We need the rod that knocks the stone out of a cherry. It hangs from a swinging arm and mustn't turn in it.

Origin: underside of the arm's 1 mm sheet, on the rod's axis; x toward the pivot, z up, mm. The sheet has a flat seat about 7 mm across on top. The pivot is at x 108.3, z -8.4.

With the arm shut, the centre of the cup's 11 mm hole is at x 4.1, z -45.5. Its axis leans 11.5°, the lower end toward the pivot. The tip should end 5 to 10 beyond it. Opening swings the arm 28.5°, and the tip must then stand above a fork whose top is 44 mm over that hole.

The fork's slot is 8.5 wide. When shut, its closed end is at x 4.3 to 4.5, z -0.9 to -1.8. It can tip toward you and needs a prop within about 0.3.

Stones are 7 to 9 mm and take 40 N. Juice, dishwasher; 200,000 a year.

A straight rod would strike the edge of the cup's hole, so this one is bent toward the pivot: 17.8 mm straight, 16° at 70 mm radius, then 16.2 mm straight. The tip ends 7.6 mm beyond the hole's centre when shut.

It is 5.5 mm 304 wire. That leaves 1.5 mm a side in the slot. The stone's 40 N acts about 15 mm off the root, so the bending is 600 / 16.3 = 37 MPa.

The tip has a conical hollow, 4.5 mm across, to centre the stone. With a 0.4 mm bevel outside, a thin cutting rim remains.

The 8 mm collar bears under the sheet. It is 2.2 mm high, so it stands beside the fork's end when shut, 0.3 mm away, and props it. A cone below leads it into the slot. Above, a 5.6 mm square spigot stops the rod turning, and its end is riveted to a 6.8 mm button.

The wire is headed and bent. Collar, cone and spigot are milled, as our bender upsets only a plain head.

The part in CadQuery (millimetres):

```python
"""Plunger."""

import math

import cadquery as cq

UPPER_T = 1  # its seat takes the plunger's bending
PLUNGER_D = 5.5
PLUNGER_ROOT, PLUNGER_BEND, PLUNGER_R, PLUNGER_TIP = 17.8, 16, 70, 16.2
COLLAR_D, COLLAR_H, COLLAR_LEAD = 8, 2.2, 2.2  # enters the fork at the end of the stroke and props the leg against tipping
SPIGOT_W, SPIGOT_R = 5.6, 1.6  # a square spigot in a square hole keeps the rod's curve in the plane of the swing
BUTTON_D, BUTTON_H = 6.8, 0.8
HOLLOW_D, HOLLOW_H, TIP_BEVEL = 4.5, 1.35, 0.4  # the hollow centres the stone; with the bevel it leaves a cutting rim


def arc_point(angle):
    """A point of the bend in the XZ plane, at an angle from its start."""
    a = math.radians(angle)
    return PLUNGER_R * (1 - math.cos(a)), -PLUNGER_ROOT - PLUNGER_R * math.sin(a)


def rod():
    """The plunger below the arm, as it is before it is riveted."""
    bend = math.radians(PLUNGER_BEND)
    bend_end = arc_point(PLUNGER_BEND)
    tip = (
        bend_end[0] + PLUNGER_TIP * math.sin(bend),
        bend_end[1] - PLUNGER_TIP * math.cos(bend),
    )
    line = (
        cq.Workplane("XZ")
        .moveTo(0, 0)
        .lineTo(0, -PLUNGER_ROOT)
        .threePointArc(arc_point(PLUNGER_BEND / 2), bend_end)
        .lineTo(*tip)
    )
    bent = (
        cq.Workplane("XY")
        .circle(PLUNGER_D / 2)
        .sweep(line)
        .faces("<Z")
        .edges()
        .chamfer(TIP_BEVEL)
    )
    hollow = cq.Solid.makeCone(
        HOLLOW_D / 2,
        0,
        HOLLOW_H,
        pnt=cq.Vector(tip[0], 0, tip[1]),
        dir=cq.Vector(-math.sin(bend), 0, math.cos(bend)),
    )
    collar = (
        cq.Workplane("XZ")
        .polyline([
            (0, 0),
            (COLLAR_D / 2, 0),
            (COLLAR_D / 2, -COLLAR_H),
            (PLUNGER_D / 2, -COLLAR_H - COLLAR_LEAD),
            (0, -COLLAR_H - COLLAR_LEAD),
        ])
        .close()
        .revolve(360, (0, 0, 0), (0, 1, 0))
    )
    return bent.cut(cq.Workplane(obj=hollow)).union(collar)


spigot = (
    cq.Workplane("XY")
    .rect(SPIGOT_W, SPIGOT_W)
    .extrude(UPPER_T)
    .edges("|Z")
    .fillet(SPIGOT_R)
)
button = (
    cq.Workplane("XY", origin=(0, 0, UPPER_T))
    .circle(BUTTON_D / 2)
    .extrude(BUTTON_H)
    .faces(">Z")
    .edges()
    .fillet(BUTTON_H / 2)
)
plunger = rod().union(spigot).union(button)

result = plunger
```
